Two 905 nm laser scanners inside a robot look out all round at 373 to 400 mm above the floor, and four infrared sensors look outward and 42° down, through this one dark window that hides them. It hangs from a deck whose top is at 455 mm, 310 × 456 with 130 mm corners and M4 threads at (±50, ±204) from the centre; post screws at (±100, ±172) and a 158 mm column foot must stay clear. Below, it meets a 3 mm sponge seal, squeezed to 2, on a ledge at 358.5 mm where the body is about 390 × 550; above 442 mm a shoulder fits over it, 358 mm wide inside; stray UV-C and disinfectant reach it, and 25 are needed a year.

A joint or pillar in the window would blind a scanner at that bearing, so I make it in one piece. Polycarbonate smoked with a suitable dye looks dark but passes infrared; a carbon-black tint would blind the scanners, so the sheet has to be ordered by its transmission at 905 nm and at the four sensors' wavelength. At 25 a year a forming tool is affordable and an injection mould isn't.

The part is a 3 mm tub with its middle cut out. The sides close in by at least 6.7° toward the top, which releases it from the tool and keeps it inside the shoulder. The 6 mm edge at the top lets the sheet draw round.

The flat top becomes a flange on the deck, with an opening of 262 × 376 mm that clears the column foot and the post screws. Four 5.5 mm holes leave room for the forming tolerance.

The rim is routed at 360.5 mm, 2 mm above the ledge, so the sponge is squeezed to its 2 mm. The polycarbonate has no coating against stray UV-C; how long it lasts has to be tested. Many disinfectants also craze polycarbonate that forming or a screw has left under stress, so the test has to include the ones used on the robot.

The part in FreeCAD (millimetres):

```python
"""Band."""

import math
import FreeCAD as App
import Part
from FreeCAD import Vector

WALL = 3
LEDGE_Z = 359
EDGE_R = 6
COVER_GAP = 1.5
BAND_Z = LEDGE_Z + COVER_GAP
BAND_ROWS = [(189, 277, 2.45, 277, 2.45), (175, 258, 2.42, 253, 2.62)]
BAND_OPENING = (262, 376, 50)
BAND_SCREWS = [(sx * 50, sy * 204) for sx in (1, -1) for sy in (1, -1)]
BASE_Z, BASE_T = 100, 6
BASE_TOP = BASE_Z + BASE_T
LOWER_POST, UPPER_POST = 148, 95
DECK_T, TOP_DECK_T = 3, 5
EQUIPMENT_Z = BASE_TOP + LOWER_POST
EQUIPMENT_TOP = EQUIPMENT_Z + DECK_T
SCANNER_Z = EQUIPMENT_TOP + UPPER_POST
SCANNER_TOP = SCANNER_Z + DECK_T
TOP_DECK_Z = SCANNER_TOP + UPPER_POST
TOP_DECK_TOP = TOP_DECK_Z + TOP_DECK_T
BAND_TOP = TOP_DECK_TOP + WALL
BAND_LEVELS = [BAND_Z - 20, BAND_TOP - EDGE_R]
CLEAR = {3: 3.4, 4: 4.5, 5: 5.5, 6: 6.6, 8: 9}


def oval(row, t):
    """The radius of a plan outline at the angle t."""
    half_length, fullness = row[1:3] if math.sin(t) < 0 else row[3:5]
    return (abs(math.cos(t) / row[0]) ** fullness + abs(math.sin(t) / half_length) ** fullness) ** (-1 / fullness)


def rings(levels, radius, inset=0, start=90, count=64):
    """A closed spline at each level, from the angle start. With inset they lie one wall inside."""
    wires, angles = [], [2 * math.pi * (i / count + start / 360) for i in range(count)]
    for k, z in enumerate(levels):
        lo, hi = max(k - 1, 0), min(k + 1, len(levels) - 1)
        sway = [math.hypot(1, (radius(k, t + 0.01) - radius(k, t - 0.01)) / 0.02 / radius(k, t)) for t in angles]
        lean = [(radius(lo, t) - radius(hi, t)) / (levels[hi] - levels[lo]) for t in angles]
        radii = [radius(k, t) - inset * math.hypot(s, m) for t, s, m in zip(angles, sway, lean)]
        points = [Vector(r * math.cos(t), r * math.sin(t), z) for r, t in zip(radii, angles)]
        curve = Part.BSplineCurve()
        curve.interpolate(Points=points, PeriodicFlag=True, Parameters=[float(i) for i in range(count + 1)])
        wires.append(Part.Wire([curve.toShape()]))
    return wires


def sewn(belts):
    """One solid from lofts that stand on each other."""
    faces = [Part.makeLoft(belt, False, False, False, 8).Faces[0] for belt in belts]
    shell = Part.Compound([Part.Face(belts[0][0]), *faces, Part.Face(belts[-1][-1])])
    shell.sewShape()
    return Part.Solid(shell.Shells[0])


def tub(levels, radius, inset):
    """Walls through the levels, a rounded edge and a flat top."""
    wall, r = rings(levels, radius, inset, start=180), EDGE_R - inset
    turns = [math.radians(a) for a in (30, 60, 90)]
    edge = [rings(levels, radius, inset + r * (1 - math.cos(a)), start=180)[-1].translated(Vector(0, 0, r * math.sin(a))) for a in turns]
    return sewn([wall, [wall[-1], *edge]])


def band_form(inset=0):
    return tub(BAND_LEVELS, lambda k, t: oval(BAND_ROWS[k], t), inset)


band = band_form().cut(band_form(WALL))
band = band.cut(Part.makeBox(400, 600, 50, Vector(-200, -300, BAND_Z - 50)))

width, length, corner_r = BAND_OPENING
cut_z, cut_h = BAND_TOP - 2 * WALL, 3 * WALL
opening = Part.makeBox(width, length, cut_h, Vector(-width / 2, -length / 2, cut_z))
opening = opening.makeFillet(corner_r, [e for e in opening.Edges if e.BoundBox.ZLength > cut_h / 2])
band = band.cut(opening)
for x, y in BAND_SCREWS:
    band = band.cut(Part.makeCylinder(CLEAR[5] / 2, cut_h, Vector(x, y, cut_z)))

result = band
Part.show(result)
```
